Design the block that turns with a robot's elbow and carries the forearm's roll shaft. Datum: where the two axes cross; x along the roll axis, y along the elbow axis, z up.

- Elbow spindle: Ø60 face at y = -25, with a Ø22 pilot 2 mm high and a Ø16 shaft head 2 mm beyond it. It has holes for three M4 screws at radius 24 (240, 270, 300° from x toward z) and M3 threads at x ±6.5, z 24.2.
- Roll shaft: two drawn-cup bearings, Ø31.75 x 25.4. Thrust bearings, Ø39.7 x 3.6, run against shoulders at x = -29.6 and 33.6.
- Sensor on the side at y = 20: M3 screws at (x 9, z 7) and (0, -15).
- Motor bracket: spacers at z = -31, M3 screws at x -13 and 7, y ±10.

Loads: 7.1 N m bending from the forearm, 17 N m peak about y. Dry rooms; 150 a year.

Both thrust bearings need a flat end face, so the block runs from x = -26 to 30 and is 40 mm wide, just enough to back a 39.7 mm washer. It is milled from 6061-T6.

The bearings' bore is cut in one pass, Ø31.71 for a press fit, which keeps the two cups in line. Their middles stand 30.6 mm apart, so 7.1 N m loads each with about 232 N.

On the elbow side a Ø58 flange, 5 mm thick, meets the spindle. A Ø22 recess 4.2 mm deep takes the pilot and shuts the shaft's head in behind it; 4.9 mm of metal remains before the bore. The three M4 threads pass below the bore. The two M3 screws sit above the body, where only the flange reaches, and are countersunk from behind. At 17 N m the five screws share about 140 N each.

The underside is solid down to z = -31 and takes the bracket's threads. One upper edge has a 7 mm bevel.

The model, in OpenSCAD:

```openscad
// Elbow block.

$fn = 96;
eps = 0.01;

THREAD_PITCH = [[3, 0.5], [4, 0.7]];
TAP_DRILL = [[3, 2.5], [4, 3.3]];
CLEARANCE = [[3, 3.4]];
SUNK_HEAD = 2.24;  // ISO 10642 head, in diameters
LEAD_IN = 0.5;
CUP_PRESS = 0.04;  // drawn cups in aluminium (R6)
ROLL_NEEDLE = [25.4, 31.75, 25.4];
SPINDLE_Y = -25;
ELBOW_PILOT = [22, 2];
SHAFT_HEAD = [16, 2];
BLOCK_X0 = -26;
BLOCK_X1 = 30;
BLOCK_HALF = 20;
BLOCK_BOTTOM = -31;
BLOCK_BEVEL = 7;
BLOCK_FLANGE = 58;
FLANGE_SCREWS = [[-6.5, 24.2], [6.5, 24.2]];
SENSOR_4_SCREWS = [[9, 7], [0, -15]];
BRACKET_SCREWS = [for (x = [-13, 7], y = [-10, 10]) [x, y]];
CENTRE = [[0, 0]];
BLOCK_SCREWS = [for (angle = [240, 270, 300]) 24 * [cos(angle), sin(angle)]];

// Places whose z axis points along the named axis, or against it with way = -1.
module on_x(x, points, way = 1) {
    for (p = points) translate([x, p[0], p[1]]) rotate([0, 90 * way, 0]) children();
}

module on_y(y, points, way = 1) {
    for (p = points) translate([p[0], y, p[1]]) rotate([-90 * way, 0, 0]) children();
}

module on_z(z, points, way = 1) {
    for (p = points) translate([p[0], p[1], z]) rotate([way > 0 ? 0 : 180, 0, 0]) children();
}

// A hole down the z axis; steps are the [diameter, depth] corners of the hole's wall.
module sink(steps) {
    rotate_extrude()
        polygon(concat(
            [[0, eps], [steps[0][0] / 2, eps]],
            [for (s = steps) [s[0] / 2, -s[1]]],
            [[0, -steps[len(steps) - 1][1]]]
        ));
}

module drill(diameter, depth) {
    sink([[diameter, 0], [diameter, depth]]);
}

// A bored or reamed seat with its lead-in.
module seat(diameter, depth) {
    sink([[diameter + 2 * LEAD_IN, 0], [diameter, LEAD_IN], [diameter, depth]]);
}

// A through bore with a lead-in at both ends.
module through_seat(diameter, depth) {
    mouth = diameter + 2 * LEAD_IN;
    sink([
        [mouth, 0], [diameter, LEAD_IN],
        [diameter, depth - LEAD_IN], [mouth, depth], [mouth, depth + eps]
    ]);
}

// A blind thread; the tap drill goes three pitches further.
module tap(size, depth) {
    hole = lookup(size, TAP_DRILL);
    sink([
        [size, 0], [size, depth],
        [hole, depth], [hole, depth + 3 * lookup(size, THREAD_PITCH)]
    ]);
}

module countersink(size, depth) {
    head = SUNK_HEAD * size;
    hole = lookup(size, CLEARANCE);
    sink([[head, 0], [hole, (head - hole) / 2], [hole, depth + eps]]);
}

module block() {
    translate([BLOCK_X0, 0, 0])
        rotate([90, 0, 90])
            linear_extrude(BLOCK_X1 - BLOCK_X0)
                polygon([
                    [-BLOCK_HALF, BLOCK_BOTTOM],
                    [BLOCK_HALF, BLOCK_BOTTOM],
                    [BLOCK_HALF, BLOCK_HALF - BLOCK_BEVEL],
                    [BLOCK_HALF - BLOCK_BEVEL, BLOCK_HALF],
                    [-BLOCK_HALF, BLOCK_HALF]
                ]);
}

module flange() {
    translate([0, SPINDLE_Y, 0])
        rotate([-90, 0, 0])
            cylinder(d = BLOCK_FLANGE, h = -BLOCK_HALF - SPINDLE_Y, $fn = 192);
}

difference() {
    union() {
        block();
        flange();
    }
    on_x(BLOCK_X1, CENTRE) through_seat(ROLL_NEEDLE[1] - CUP_PRESS, BLOCK_X1 - BLOCK_X0);
    on_y(SPINDLE_Y, CENTRE, -1) seat(ELBOW_PILOT[0], ELBOW_PILOT[1] + SHAFT_HEAD[1] + 0.2);
    on_y(SPINDLE_Y, BLOCK_SCREWS, -1) tap(4, 7);
    on_y(-BLOCK_HALF, FLANGE_SCREWS) countersink(3, -BLOCK_HALF - SPINDLE_Y);
    on_y(BLOCK_HALF, [SENSOR_4_SCREWS[0]]) drill(3, BLOCK_HALF / 2);
    on_y(BLOCK_HALF, [SENSOR_4_SCREWS[1]]) tap(3, 5);
    on_z(BLOCK_BOTTOM, BRACKET_SCREWS, -1) tap(3, 6);
}
```
